- Holds a lifting ring on the side of a tracked base, so that the ring can swing but never come off.
- The ring is closed and forged from 14 mm round bar. The side held here is straight for 24 mm and then curves away at a 21 mm radius.
- It sits on an upright steel wall, 8 mm thick and weldable.
- Load: 2 t, or 19.6 kN, upward along the wall.
- The track's edge is 70 mm out from the wall; stay within 40 mm, where stones are less likely to catch.
- Outdoors, painted. 200 a year.

Because the ring is closed, the saddle must go over its bar and be fixed afterwards. I make it a small arch of S355, welded to the wall at both feet.

The inside is 15 mm wide and 15 mm high, which leaves 0.5 mm round the 14 mm bar. It lets the ring swing, yet keeps the load only 7.5 mm off the wall. At 30 mm wide, the arch just passes the straight part of the bar, where the curve has dropped 0.2 mm.

The wall of the arch is 8 mm. The bar bears on the upper leg only, so I count on that foot alone: it has 30 × 8 = 240 mm², and 19.6 kN shears it at 82 MPa at most. Standing alone, this leg would bend at 19,600 × 7.5 / (30 × 8² / 6) = 460 MPa, above the 355 MPa at which S355 yields; the crown ties it to the other leg, which takes a part. Bending in the loaded leg is to be settled by a proof load.

The ring's bar fills the arch, so no torch reaches the feet's inner edges. With square feet, 60 mm of their 152 mm outline would stay without weld, and the load pulls the upper inner edge open. Both feet therefore have a bevel of 7 mm × 45° along their outer edges. It leaves a land of 1 mm, which the first run of weld melts through, so that they are welded through their full thickness from outside. Even pushed into the corner, the round bar stays 7 × √2 − 7 = 2.9 mm from the inner edge, so the weld's root doesn't catch it.

Steel 8 mm thick may crack if bent cold round a 7.5 mm radius, so the arch is milled from flat bar. It stands out 23 mm.

The part in CadQuery (millimetres):

```python
"""Ring saddle. Lies over the ring's bar, and is welded by its feet, which stand on z = 0, the wall's face; y runs up the wall."""

import cadquery as cq

SADDLE_W, SADDLE_T, SADDLE_R, SADDLE_LEG = 30, 8, 7.5, 7.5
FOOT_BEVEL = 7  # leaves a land of 1 mm, for a weld through the feet's full thickness from outside

outer_r = SADDLE_R + SADDLE_T

saddle = (
    cq.Workplane("YZ")
    .moveTo(outer_r, 0)
    .lineTo(outer_r, SADDLE_LEG)
    .threePointArc((0, SADDLE_LEG + outer_r), (-outer_r, SADDLE_LEG))
    .lineTo(-outer_r, 0)
    .lineTo(-SADDLE_R, 0)
    .lineTo(-SADDLE_R, SADDLE_LEG)
    .threePointArc((0, SADDLE_LEG + SADDLE_R), (SADDLE_R, SADDLE_LEG))
    .lineTo(SADDLE_R, 0)
    .close()
    .extrude(SADDLE_W / 2, both=True)
    .faces("<Y or >Y")
    .edges("<Z")
    .chamfer(FOOT_BEVEL)
)

result = saddle
```
